- Closes one side of a robot's wrist, and holds the outer end of a gear shaft.
- Datum: the housing's joint face, square to the shaft.
- Housing: a bore of 70 mm, 14 mm deep, and four M6 threads on a 90 mm circle.
- Shaft: its end carries a ball bearing, 15 x 32 x 9 mm, from 7 mm inside the face to 2 mm outside it. The radial load is about 2 kN at peak, and the gears push the shaft toward the lid with about 0.7 kN.
- Grease must stay in, and coolant out.
- A grease nipple with an M8 thread goes in here, on the shaft's axis.
- 400 a year.

The lid is also a bearing seat, so everything that matters is round one axis and I turn it from 6061-T6. A spigot of 69.96 mm enters the housing's bore by 7 mm and sets the shaft's position. The bearing's bore is turned with it, at 31.98 mm, so the outer ring is gripped. At 2 kN the seat bears 2,000 / (32 × 9) = 7 MPa, which aluminium takes easily. The step behind the outer ring takes the thrust: 700 N on some 150 mm² is about 5 MPa.

Behind the bearing a recess of 24 mm keeps the inner ring and the shaft's end free, and lets grease reach them. The nipple's thread runs through the 11 mm of metal that remains.

An O-ring of 2 mm cord lies in a groove on the spigot, so the seal doesn't depend on the flat joint. The flange is 108 mm across and 10 mm thick, with four holes for the M6 screws.

The part in CadQuery (millimetres):

```python
"""Wrist lid. Its axis is z; the housing's joint face is at z = 142, and the spigot points to -z."""

import cadquery as cq

CLEARANCE = 6.6  # ISO 273
PLAY = 0.04
PRESS = 0.02
LEAD_IN = 0.5
LID_FACE = 142

spigot = (70 - PLAY) / 2
flange = 108 / 2
boss = 70 / 2
seat = (32 - PRESS) / 2
bore = 24 / 2

# A cord of 2 is squeezed by 20%, and fills 70% of the groove.
floor = (70 - 3.2) / 2
start, end = 138.5 - 1.4, 138.5 + 1.4

# The line of the turned outside and bore, with a chamfer on every edge that stands out.
profile = [
    (spigot - LEAD_IN, 135),
    (spigot, 135 + LEAD_IN),
    (spigot, start),
    (floor, start),
    (floor, end),
    (spigot, end),
    (spigot, LID_FACE),
    (flange - LEAD_IN, LID_FACE),
    (flange, LID_FACE + LEAD_IN),
    (flange, 152 - LEAD_IN),
    (flange - LEAD_IN, 152),
    (boss, 152),
    (boss, 158 - LEAD_IN),
    (boss - LEAD_IN, 158),
    (0, 158),
    (0, 147),
    (bore, 147),
    (bore, 144 + LEAD_IN),
    (bore + LEAD_IN, 144),
    (seat, 144),
    (seat, 135 + LEAD_IN),
    (seat + LEAD_IN, 135),
]

result = (
    cq.Workplane("XZ")
    .polyline(profile)
    .close()
    .revolve(360, (0, 0, 0), (0, 1, 0))
    # port
    .faces(">Z")
    .workplane(origin=(0, 0, 0))
    .hole(8)
    # screw holes
    .faces(">Z")
    .workplane(origin=(0, 0, 0))
    .polarArray(45, 45, 360, 4)
    .hole(CLEARANCE)
)
```
